Two identical pins join a swinging arm and its air cylinder to a fork. The fork's two plates are 3 mm thick, with inner faces 32.2 mm apart and 6.00 mm holes in line. Measured from the fork's middle, the arm turns on two plastic bushes of 6 mm bore, which reach from 8 to 16 mm on each side. At the other place a cylinder eye 12 mm wide sits in the middle and loads the pin with 100 N. The arm swings 32 degrees each cycle. The worst case is a 100 N sideways knock at the arm's end, which puts a tilting couple of 20.7 N m on its pin. A fitter must be able to take the pins out with hand tools. Dry indoor air, occasional damp wiping. We build 120 a year.

The knock decides the strength. The plates' middles are 35.2 mm apart, so each takes 20,700 / 35.2 = 588 N. That force acts 5.6 mm from the bush's middle and bends the pin by 3,300 N mm, about 160 MPa on a 5.96 mm shank. Bar of 303 yields at roughly 240, so a solid pin does it, while a hollow one would waste the margin.

The shank is 0.04 mm under the holes, which lets it slide in by hand. A 10 mm head, 2 thick, stops one side. On the other an E-clip sits in a groove of 5 mm diameter, outside the plates, where the bending has died away. The groove starts 38.6 mm under the head, for a fork 38.2 wide: 0.4 mm of float, so the clip never squeezes the plates.

The pin is turned from 10 mm bar, the head's own size. A small centre in the tip supports the slender shank during turning.

The model, in FreeCAD:

```python
"""Pivot pin, drawn upright with its head on top.

z = 0 is the head's underside, where it meets the fork's outer face; the fork's middle lies at z = -19.1.
"""

import math
import FreeCAD as App
import Part
from FreeCAD import Vector

LEAD_IN = 0.4
CENTRE_D = 2.4
BLOCK_W = 32.2
CHEEK_T = 3
FORK_HALF = BLOCK_W / 2 + CHEEK_T
PIN_D, PIN_PLAY, PIN_HEAD, PIN_HEAD_H, PIN_END, PIN_FLOAT = 6, 0.04, 10, 2, 2.5, 0.4
CLIP_GROOVE = 5
GROOVE_W = 0.75


def centre_hole(z):
    """For the lathe's tailstock, 60 degrees."""
    return Part.makeCone(CENTRE_D / 2, 0, CENTRE_D / 2 / math.tan(math.radians(30)), Vector(0, 0, z))


grip = 2 * FORK_HALF

r, groove = (PIN_D - PIN_PLAY) / 2, -grip - PIN_FLOAT
end = groove - GROOVE_W - PIN_END

head = Part.makeCylinder(PIN_HEAD / 2, PIN_HEAD_H)
shank = Part.makeCylinder(r, -end - LEAD_IN, Vector(0, 0, end + LEAD_IN))
tip = Part.makeCone(r - LEAD_IN, r, LEAD_IN, Vector(0, 0, end))
body = head.multiFuse([shank, tip]).removeSplitter()

groove_base = Vector(0, 0, groove - GROOVE_W)
ring = Part.makeCylinder(PIN_D, GROOVE_W, groove_base).cut(
    Part.makeCylinder(CLIP_GROOVE / 2, GROOVE_W, groove_base))
body = body.cut(ring)
body = body.cut(centre_hole(end))

result = body
Part.show(result)
```
